The front of a toy dog's head, closed behind by an ABS shell on a flat seam. Datum: the foot of the seam, under the middle of the chin, y up, z forward. 200,000 a year.

It holds:
- Eyeballs, 13 mm, at (±7.5, 19, 10.9), each cut flat 3.8 mm from the head's middle. They roll 15° each way on a common 3 mm shaft, which is free for bearings from 1.7 to 3.4 mm either side of the middle.
- A retainer behind that shaft, on a 2 mm screw at (-1.8, 12.2)
- A magnet, 8 × 5 mm, lying flat with its lower face at (0, 1.4, 16.8). It attracts a bone under the chin and must never reach a child.
- A tongue, 5.6 × 2 mm, coming out at y 8.6. Its heel, 8.25 mm wide, shuts the magnet in from behind.
- A nose 7.4 mm wide, at (0, 15.2, 25.2), with a 2.4 × 1.6 mm peg 0.4 mm lower, at y 14.8
- The front of two soft ear flanges, with 2 mm pins from the rear shell at (±8.4, 28.4) and (±15.4, 22.5)
- The rear shell's two locating pegs, 1.4 mm thick and 1.8 mm long, at (±18.8, 13)

The nose may be pushed with 20 N. Eyes must not come out.

Safety decides the direction of assembly: eyes, magnet and tongue all enter from behind, through the seam. The eyeballs are 13 mm and the lids open to 10.6 mm, so they cannot come out in front. The magnet lies in an 8.2 mm pocket with a closed floor. That floor is 1 mm thick, because every extra millimetre weakens the pull on the bone.

The shell is ABS, injection moulded, with walls of 1.2 mm. It takes fine fur detail and cements to the rear shell and nose. Its core carries two balls that form the eye sockets, 13.5 mm across, and shut off in the lids. A blade on the core forms the tongue's window.

Two ribs between the sockets carry half bores of 3.25 mm for the eyes' shaft. A 4.2 mm boss for the retainer's screw ends level with the shaft's axis. The nose sits in a flared recess, 7.6 mm across at its floor, with a slot for its peg. Holes beside the seam take the rear shell's pegs and the ears' pins.

The part in build123d (millimetres):

```python
"""Face shell."""

import math
from build123d import *

HEAD_WALL = 1.2
PLAY = 0.25
DRAFT, SKIN_DRAFT = 0.7, 2.5
PILOT = 1.6
BOSS_D = 4.2
MAGNET_COVER = 1
SLIP = 0.2
DOWEL_D, DOWEL_L, DOWEL_BOSS = 1.4, 1.8, 3.6  # moulded locating pins
HEAD_DOWELS = ((-18.8, 13), (18.8, 13))
EYE_X, EYE_Y, EYE_Z, EYE_D = 7.5, 19, 10.9, 13
EYE_OPENING, GAZE = 10.6, (0.43, 0.44, 0.79)
EYE_FLAT = 3.8
YOKE_D = 3
YOKE_SEAT = (1.7, 3.4)
RETAINER_SCREW = (-1.8, 12.2)
NOSE_Y, NOSE_Z = 15.2, 25.2
TONGUE, TONGUE_Y, TONGUE_TIP, JAW_R, JAW_Z = (5.6, 2), 8.6, 26.1, 7, 18.7
MOUTH_MAGNET, MOUTH_MAGNET_AT, POCKET_TOP = (8, 5), Vector(0, 1.4, 16.8), 10
EAR_AT, EAR_SPLAY = (15, 29.1), 40
EAR_RIM = 1.3
EAR_FLANGE = (1.2, 4.4)  # its lip all round, and its thickness
EAR_PIN_D, EAR_PINS = 2, ((-4.6, -4.8), (4.6, -4.8))  # they run from the rear head through the flange into the face


def toward(angle, length=1.0):
    return Vector(length * math.cos(math.radians(angle)), length * math.sin(math.radians(angle)))


def mass(at, size, full=2.0, blend=3.0, turn=0.0, lean=0.0, up=1):
    """A rounded mass of these half sizes (full: 2 an ellipsoid, 6 nearly a box). Below its middle it runs straight to the parting, so it draws along z."""
    (x0, y0, z0), (a, b, c), (co, si, _) = at, size, toward(turn)

    def gap(x, y, z):
        p, q = abs((x - x0) * co + (y - y0) * si) / a, abs((y - y0) * co - (x - x0) * si) / b
        r = max(up * (z - z0), 0) / max(c - lean * (y - y0), 1)
        k = (p ** full + q ** full + r ** full) ** (1 / full) + 1e-9
        return (k - 1) / (math.hypot((p / k) ** (full - 1) / a, (q / k) ** (full - 1) / b, (r / k) ** (full - 1) / c) + 1e-9)
    return gap, blend, up


def lock(root, tip, blend=1.0):
    """A tapered lock of fur between two balls (x, y, z, radius), drawn down to the parting like a mass."""
    (x0, y0, z0, r0), (dx, dy, dz, dr) = root, [t - r for r, t in zip(root, tip)]

    def gap(x, y, z):
        x, y, z = x - x0, y - y0, z - z0
        steps = ((x * dx + y * dy + z * dz) / (dx * dx + dy * dy + dz * dz), (x * dx + y * dy) / (dx * dx + dy * dy))
        return min(math.hypot(x - t * dx, y - t * dy, max(z - t * dz, 0)) - r0 - t * dr for t in (min(max(s, 0), 1) for s in steps))
    return gap, blend, 1


def relief(strokes, x, y):
    """The height of fur strokes and creases (x0, y0, x1, y1, half width, height); each is fullest a little past its middle."""
    high = 0
    for x0, y0, x1, y1, width, height in strokes:
        dx, dy = x1 - x0, y1 - y0
        t = ((x - x0) * dx + (y - y0) * dy) / (dx * dx + dy * dy)
        if 0 < t < 1:
            off = math.hypot(x - x0 - t * dx, y - y0 - t * dy) / width
            high += height * math.sin(math.pi * t ** 1.4) * max(1 - off * off, 0) ** 2
    return high


def sections(masses, spine, count, wall=0.0, fur=(), rise=(0, 0), side=1):
    """Sections over the blended masses, fanned out along a spine (start, bend, end) that lies inside them. They run a little past the parting."""
    def outside(x, y, z):
        d = 99
        for gap, blend, up in masses:
            g = gap(x, y, z)
            d = up * (min(up * d, up * g) - max(blend - abs(d - g), 0) ** 2 / (4 * blend))
        return d + wall + side * z * math.radians(SKIN_DRAFT)

    def point(u, v):
        fan = complex(u * math.sqrt(1 - 0.42 * v * v), v * math.sqrt(1 - 0.42 * u * u))
        t, tilt = (1 + fan.real) / 2, math.radians(102) * abs(fan)
        foot = a * (1 - t) ** 2 + 2 * b * t * (1 - t) + c * t * t + 1j * rise[0] * math.cos(tilt)
        way = fan / abs(fan) * (c - a) / abs(c - a) * math.sin(tilt)
        spot = lambda s: (foot.real + s * way.real, foot.imag + s * way.imag, side * (rise[1] + s) * math.cos(tilt))
        far, high = 0, outside(*spot(0))
        while high < 0:
            near, low, far = far, high, far + max(-high, 1)
            high = outside(*spot(far))
        for _ in range(9):
            s = near - low * (far - near) / (high - low)
            if abs(d := outside(*spot(s))) < 0.003:
                break
            near, low, far, high = (s, d, far, high) if d < 0 else (near, low, s, d)
        return spot(s)

    (a, b, c), (n, m) = (complex(*p) for p in spine), count
    rows = [[point(2 * i / (n - 1) - 1, 2 * j / (m - 1) - 1) for j in range(m)] for i in range(n)]
    for ease in (0.25, 0.25, -0.25, -0.25):
        rows = [[r[0], *([q + ease * (p - 2 * q + s) for p, q, s in zip(*three)] for three in zip(r, r[1:], r[2:])), r[-1]] for r in zip(*rows)]
    return [[(x, y, z + relief(fur, x, y)) for x, y, z in row] for row in rows]


def body(masses, spine, count, side=1, **more):
    """The solid under a loft through those sections, standing on z = 0. With wall: the room inside it."""
    skin = Shell.make_loft([Wire([Edge.make_spline(row, parameters=list(range(len(row))))]) for row in sections(masses, spine, count, side=side, **more)])
    block = Solid.make_box(200, 200, 60, Plane((-100, -100, 30 * side - 30)))
    return min(block.split(skin.face(), Keep.ALL).solids(), key=lambda s: len(s.faces()))


def tuft(root, tip):
    """One lock of fur as a solid of its own."""
    return body([lock(root, tip)], (root[:2], [(a + b) / 2 for a, b in zip(root[:2], tip)], tip[:2]), (16, 12))


def post(at, d, start, end, draft=DRAFT):
    """A round boss or core pin along z: d across at start, growing with the draft toward end."""
    x, y = tuple(at)[:2]
    return Solid.make_cone(d / 2, d / 2 + abs(end - start) * math.tan(math.radians(draft)), abs(end - start), Plane((x, y, start), x_dir=toward(50), z_dir=(0, 0, end - start)))


def rod(start, end, d, end_d=None):
    plane, length = Plane(start, z_dir=Vector(end) - Vector(start)), (Vector(end) - Vector(start)).length
    return Solid.make_cone(d / 2, end_d / 2, length, plane) if end_d else Solid.make_cylinder(d / 2, length, plane)


def rib(at, turn, size, start, end, draft=DRAFT):
    """A straight rib or core blade along z: size at start, growing with the draft toward end."""
    grow = 2 * abs(end - start) * math.tan(math.radians(draft))
    ends = [Wire.make_rect(size[0] + more, size[1] + more, Plane((*tuple(at)[:2], z), toward(turn), (0, 0, 1))) for z, more in ((start, 0), (end, grow))]
    return Solid.make_loft(ends, ruled=True)


SKULL = [mass((0, 17.5, 0), (21.6, 17, 18.8), 2.17, lean=0.35), mass((0, 10, 0), (21, 9.8, 20.3), 3),  # skull, cheeks
         mass((0, 5, 17.5), (15, 10.5, 10.6), 2.6), mass((0, 14.3, 14), (5.2, 5, 12.6), 3.3)]  # moustache, bridge
FORELOCK = [*(lock((s * 4.6, 32.8, 1, 3.3), (s * 4.9, 32.2, 6.2, 1.4), 0.4) for s in (-1, 1)), lock((0, 35.4, 0, 3.2), (0, 33.6, 6, 3.1), 0.4), lock((0, 33.6, 6, 3.1), (0, 31, 10.4, 1.7), 0.4)]
NAPE = [mass((0, 14, 13), (25.3, 27.5, 30), blend=2, up=-1)]  # a bowl that rounds the head off from behind
HEAD_SPINE, MUZZLE_RISE = ((-5, 16), (0, 16), (5, 16)), (-3, 10)
BEARD = [(0, 1.5), (1.8, 2.5), (6.6, 5.6), (9.8, 5), (12.2, 5.4), (14.4, 6.2), (17, 7), (19, 6.8), (20.5, 6), (24, 5.6)]  # the notches of its lower edge
BEARD_FUR = [(s * (x - 1.5), y + 7, s * x, y - 2, 0.9, -0.7) for x, y in BEARD[3:8] for s in (-1, 1)]
MOUSTACHE_FUR = [(s * 8, 17, s * 15.5, 6, 1.6, -0.6) for s in (-1, 1)]  # the crease that parts it from the cheek
CHIN_TUFTS = [((s * 1.7, 4.4, 1.9, 1.9), (s * 1.2, 1.5, 2.6, 1)) for s in (-1, 1)]
EYE_HOLLOWS = [(s * 1, 28, s * 18, 14, 7, -0.8) for s in (-1, 1)]
HEAD_FLOOR = [(x, y + HEAD_WALL) for x, y in (BEARD[0], *BEARD[2:])]
CROWN = [lock((0, 34.2, 0, 3.6), (0, 32.6, 5, 3), 2)]  # the forelock is cored to this
EAR = [(-3, -6.1, 6.1, 5.4, 0), (-1.3, -6.1, 6.1, 5.4, 0), (0.6, -6.5, 6.8, 5.9, 0.5), (2.5, -7.4, 6.9, 6.7, 2), (5, -8, 6.4, 7.1, 3.2), (7.5, -8.2, 5, 6.9, 3),
       (10, -8, 3, 6.2, 1.7), (12, -7.7, 0.8, 5.1, 0.2), (13.7, -7.2, -1.8, 3.8, 0), (14.7, -6.5, -3.6, 2.4, 0), (15, -5.7, -4.7, 1.1, 0)]


def underside(points, side, sag=0.0):
    """All that lies below a line across the head, drawn out from the seam with draft."""
    line = [(-x, y) for x, y in points[:0:-1]] + points
    with BuildSketch() as below:
        with BuildLine():
            for a, b in zip(line, line[1:]):
                SagittaArc(a, b, -sag * math.dist(a, b)) if sag else Line(a, b)
            Polyline(line[-1], (line[-1][0], -20), (line[0][0], -20), line[0])
        make_face()
    way = Vector(0, math.radians(SKIN_DRAFT) * 0.6, side)
    return Solid.extrude(below.face().translate(-way), way * 36)


def eye_openings():
    """The sockets that the eyeballs roll in, and their bevelled lids."""
    centre, gaze, r = Vector(EYE_X, EYE_Y, EYE_Z), Vector(GAZE).normalized(), EYE_D / 2 + PLAY
    rim = centre + gaze * (math.sqrt(r * r - (EYE_OPENING / 2) ** 2) - 0.3)
    with BuildPart() as socket:
        with Locations(centre):
            Sphere(r, 0, align=None)
            Cylinder(r, 7, align=(Align.CENTER, Align.CENTER, Align.MAX))
        split(bisect_by=Plane.YZ.offset(EYE_FLAT - PLAY))
    lid = rod(rim, rim + gaze * 4, EYE_OPENING - 0.5, EYE_OPENING + 7)
    return [[tool, tool.mirror(Plane.YZ)] for tool in (socket.solid(), lid)]


def ear_place(side):
    return Pos(side * EAR_AT[0], EAR_AT[1]) * Rot(0, 0, -side * EAR_SPLAY)


def ear_seats(way):
    """The ledge over each ear's flange and the bosses of its pins, drawn from the seam to the wall."""
    ledge = rib((0, EAR[0][0] + 2.2), 0, (2 * (EAR[0][2] + EAR_FLANGE[0]) + 1, 3.9), -way, way * 16)
    return [shape.moved(ear_place(s)) for s in (-1, 1) for shape in (ledge, *(post(at, EAR_PIN_D + 2.2, -way, way * 16) for at in EAR_PINS))]


def trough(half, low, high, corner=0.0):
    """A block on the floor of the chin, round about the mouth's magnet in front and drawn from behind the seam."""
    z = MOUTH_MAGNET_AT.Z
    with BuildPart() as block:
        with BuildSketch(Plane.XZ):
            with BuildLine():
                nose = CenterArc((0, 0), half, 1, 178)
                Polyline(nose @ 1, (-half - 0.35, -z - 1), (half + 0.35, -z - 1), nose @ 0)
            make_face()
        extrude(amount=low - high)
        if corner:
            fillet(block.edges().group_by(Axis.Y)[0].group_by(Axis.Z)[1:], corner)
    return block.solid().rotate(Axis.X, -1).translate((0, low, z))


def chin():
    """It holds the mouth's magnet, behind the beard."""
    return trough(MOUTH_MAGNET[0] / 2 + SLIP / 2 + HEAD_WALL, MOUTH_MAGNET_AT.Y - MAGNET_COVER - 0.1, POCKET_TOP - 3, 1.3)


def tongue_window():
    with BuildPart() as window:
        with BuildSketch(Plane((0, TONGUE_Y, TONGUE_TIP))):
            SlotOverall(TONGUE[0] + SLIP, TONGUE[1] + SLIP)
        extrude(amount=-8, taper=-DRAFT)
    return window.solid()


def ear_root(more, front, top, down, spread):
    """The outline of the ear's root, grown by more, and drawn from top down."""
    _, inner, outer, thick, _ = EAR[0]
    with BuildSketch(Plane.XZ.offset(-top)) as root:
        with BuildLine():
            back = EllipticalCenterArc((0, -EAR_RIM - 0.05), outer + more, thick - EAR_RIM + more, 180, arc_size=180)
            Polyline(back @ 0, (inner - more - spread * front, front), (outer + more + spread * front, front), back @ 1)
        make_face()
    return Solid.extrude(root.sketch.face(), (0, -down, 0))


def ear_flange(more=0.0):
    """The flange round the ear's root that the head's shells trap."""
    lip, thick = EAR_FLANGE
    return ear_root(lip + more, lip + more, EAR[0][0] + 0.1 + more, thick + 2 * more, -0.03)


sockets, lids = eye_openings()
pocket = MOUTH_MAGNET[0] / 2 + SLIP / 2
with BuildPart() as mouth:
    with BuildSketch(Plane.XY.offset(JAW_Z + 1.3)):
        with BuildLine():
            Spline((-7, 0), (-6.2, 5.5), (-4.1, 9.1), (0, 10.4), (4.1, 9.1), (6.2, 5.5), (7, 0))
            Line((7, 0), (-7, 0))
        make_face()
    extrude(amount=14, dir=(0, 0.02, 1))
    with Locations((0, TONGUE_Y + 0.5, JAW_Z)):
        Sphere(JAW_R, rotation=(90, 0, 0), mode=Mode.SUBTRACT)  # the lower jaw stays
with BuildPart() as fittings:
    add(ear_seats(1))
    add([post((s * EYE_X, EYE_Y), EYE_D + 2 * PLAY + 0.25, 17, -2, 0.3) for s in (-1, 1)], mode=Mode.SUBTRACT)  # the eyeballs' way in
    add(underside(HEAD_FLOOR, 1, 0.13))
    add([post((0, 4.5), 14.8, JAW_Z + 0.2, 30), post((0, NOSE_Y), 5, NOSE_Z - 3.4, 30), post(RETAINER_SCREW, BOSS_D, EYE_Z, 30)])
    add([rib((s * (pocket + 0.5), POCKET_TOP - 3.4), 90, (6, 1.6), EYE_Z + 0.1, 25) for s in (-1, 1)])  # they guide the tongue's heel
    add([rib((s * sum(YOKE_SEAT) / 2, EYE_Y - 0.3), 90, (6.2, YOKE_SEAT[1] - YOKE_SEAT[0]), EYE_Z, 25) for s in (-1, 1)])
    add([post(at, DOWEL_BOSS, -1, 20) for at in HEAD_DOWELS])
with BuildPart() as room:
    add(body(SKULL + CROWN + NAPE, HEAD_SPINE, (44, 40), wall=HEAD_WALL, fur=EYE_HOLLOWS, rise=MUZZLE_RISE))
    add(fittings.part, mode=Mode.SUBTRACT)
with BuildPart() as face:
    add(body(SKULL + FORELOCK + NAPE, HEAD_SPINE, (92, 80), fur=BEARD_FUR + MOUSTACHE_FUR + EYE_HOLLOWS, rise=MUZZLE_RISE))
    add([underside(BEARD, 1, 0.16), mouth.part], mode=Mode.SUBTRACT)
    add(chin().split(Plane.XY))
    for ends in CHIN_TUFTS:
        add(tuft(*ends).translate((0, 0, MOUTH_MAGNET_AT.Z + 2.8)))
    add(room.part, mode=Mode.SUBTRACT)
    seats = [trough(pocket, MOUTH_MAGNET_AT.Y - 0.08, POCKET_TOP), tongue_window(), post((0, NOSE_Y + 0.6), 7.6, NOSE_Z, NOSE_Z + 3, 35),
             rib((0, NOSE_Y - 0.4), 0, (2.4 + SLIP, 1.6 + SLIP), NOSE_Z - 2.4, NOSE_Z + 1), *(ear_flange(0.1).moved(ear_place(s)) for s in (-1, 1))]
    holes = [rod((-EYE_FLAT, EYE_Y, EYE_Z), (EYE_FLAT, EYE_Y, EYE_Z), YOKE_D + PLAY), post(RETAINER_SCREW, PILOT - 0.1, EYE_Z + 8, EYE_Z - 1),
             *(post(at, DOWEL_D + SLIP, DOWEL_L + 0.5, -1) for at in HEAD_DOWELS),
             *(post(at, EAR_PIN_D + SLIP, 6.5, 0).moved(ear_place(s)) for s in (-1, 1) for at in EAR_PINS)]
    for tool in (*sockets, *lids, *seats, *holes):
        add(tool, mode=Mode.SUBTRACT)

result = face.part
```
